Under the robot's hollow first link is a hand hole, through which the fitter reaches the cable harness. It needs a lid that also holds the harness still at this point.

Measure from the centre of the hole, x along the link. The hole is 46 × 38 mm. It lies in a milled pad of 68 × 60 mm with 6 mm corners, which has M3 threads at (±28, ±24). A 1 mm rubber gasket lies between pad and lid.

On the inner side a plastic tie mount stands at (−7, 0). Its M4 × 10 screw passes through 6 mm of the mount and must hold in the lid. The harness twists with the joints and tugs lightly at the mount. The outside is wiped down, so nothing should project there. 800 a year; dust and oil mist around.

The tie mount sets the thickness. Its screw has 4 mm left after the mount, so a 4 mm plate uses all of it: 4 / 0.7 gives nearly six turns of M4, with no nut or welded stud and no screw end outside.

The same thickness takes flush heads. The four 3.4 mm holes are countersunk to 6.8 mm, which goes 1.7 mm deep and leaves 2.3 mm under the heads. The outside stays smooth for wiping.

The outline repeats the pad, 68 × 60 mm with 6 mm corners, so the gasket has 11 mm of land all round the hole.

I choose DC01 steel because the M4 thread is loaded again and again by the harness. The blank is cut by laser, the holes and the thread are made in a drill jig, and the plate is tumbled and powder coated. For coating, the M4 thread is plugged and the four countersinks are masked. Powder would clog the thread, and the bare countersinks let the screws earth the lid to the link, as the harness tied to it carries the motors' 230 V.

The model, in CadQuery:

```python
"""Link plate. Shuts the hand hole under link 1 and holds the harness"""

import cadquery as cq

CLEAR = {3: 3.4, 4: 4.5, 5: 5.5, 6: 6.6, 8: 9, 10: 11}
SINK = 6.8  # the countersink takes an ISO 10642 M3 head

LINK_SHEET = 4
ARM_PAD = (68, 60)
ARM_PAD_PLACES = [(28, 24), (-28, 24), (-28, -24), (28, -24)]
LINK_SADDLE_X = -7
LINK_SADDLE_TAP = 4


def link_plate_blank():
    return (
        cq.Workplane("XY")
        .box(*ARM_PAD, LINK_SHEET, centered=(True, True, False))
        .edges("|Z")
        .fillet(6)
    )


plate = (
    link_plate_blank()
    .faces(">Z")
    .workplane(origin=(0, 0, LINK_SHEET))
    .pushPoints([(LINK_SADDLE_X, 0)])
    .hole(LINK_SADDLE_TAP)
    .faces("<Z")
    .workplane(origin=(0, 0, 0))
    .pushPoints(ARM_PAD_PLACES)
    .cskHole(CLEAR[3], SINK, 90)
)

result = plate
```
